This is the left side of a wheeled floor frame that carries a hanging walking aid. The frame is open at the front, so the rail reaches forward on its own.

Take the centre of its rear joint as datum. There it's welded to a 40 × 40 × 2 mm square steel tube with 4 mm corners, level with it, which turns 45° towards the frame's middle. The joint face halves that angle. A castor with an M10 × 25 mm stem and a 44 mm head sits under the rail, its swivel axis 410 mm ahead of the datum. Nothing may reach more than 30 mm ahead of that axis, including a bought end plug whose head is 5 mm thick and whose sleeve goes 13 mm deep.

When the stand is about to tip forward, the castor pushes up with 115 N. Indoor use, wiped clean. 40 a year.

The rail has to meet a 40 mm steel tube face to face, so it is the same 40 × 40 × 2 mm tube in S235, sawn, welded and powder-coated. Strength isn't critical: 115 N × 410 mm over a section modulus of about 3,500 mm³ gives 13 MPa.

The rear end is sawn at 22.5°, half the turn, so both cut faces match. Length on the centreline is 433 mm, which leaves 23 mm ahead of the castor's axis. The 44 mm castor head then stops 1 mm short of the tube's front end, and with the plug's head the rail reaches 28 mm of the 30 allowed.

A 2 mm wall is too thin to tap for M10. A 13 mm hole through the lower wall only takes a rivet nut instead. Its edge lies 16.5 mm from the front, clear of the plug's 13 mm sleeve. The 25 mm stem ends well below the upper wall.

The part in CadQuery (millimetres):

```python
"""Stand rail left. The origin is the middle of the tube's front end, 433 ahead of the rear joint's centre; x runs back, y towards the frame's middle, z up."""

import math
import cadquery as cq

TUBE, TUBE_WALL, TUBE_R = 40, 2, 4
RAIL_FRONT = -115
POST_Y = 380
CORNER = 62
FRONT_CASTOR = 23
RIVNUT_HOLE = 13


def bores(part, points, d, z0, z1):
    """Cuts round holes along z in the part."""
    holes = cq.Workplane("XY", origin=(0, 0, z0)).pushPoints(points).circle(d / 2).extrude(z1 - z0)
    return part.cut(holes)


def stand_tube(length, start=0, end=0):
    """Square tube along x from 0 to length; start and end are mitres in degrees."""
    slant = lambda angle, y: y * math.tan(math.radians(angle))

    def bar(width, radius):
        return (
            cq.Workplane("YZ", origin=(-TUBE, 0, 0))
            .rect(width, width)
            .extrude(length + 2 * TUBE)
            .edges("|X")
            .fillet(radius)
        )

    tube = bar(TUBE, TUBE_R).cut(bar(TUBE - 2 * TUBE_WALL, TUBE_R - TUBE_WALL))
    mitred = (
        cq.Workplane("XY")
        .polyline([
            (slant(start, -TUBE), -TUBE),
            (length + slant(end, -TUBE), -TUBE),
            (length + slant(end, TUBE), TUBE),
            (slant(start, TUBE), TUBE),
        ])
        .close()
        .extrude(TUBE, both=True)
    )
    return tube.intersect(mitred)


MITRE = 22.5
RAIL_L = POST_Y - CORNER - RAIL_FRONT
RAIL_HOLES = [(FRONT_CASTOR, 0)]
side = 1

rail = stand_tube(RAIL_L, 0, -side * MITRE)
rail = bores(rail, RAIL_HOLES, RIVNUT_HOLE, -TUBE / 2, 0)  # for an M10 rivet nut

result = rail
```
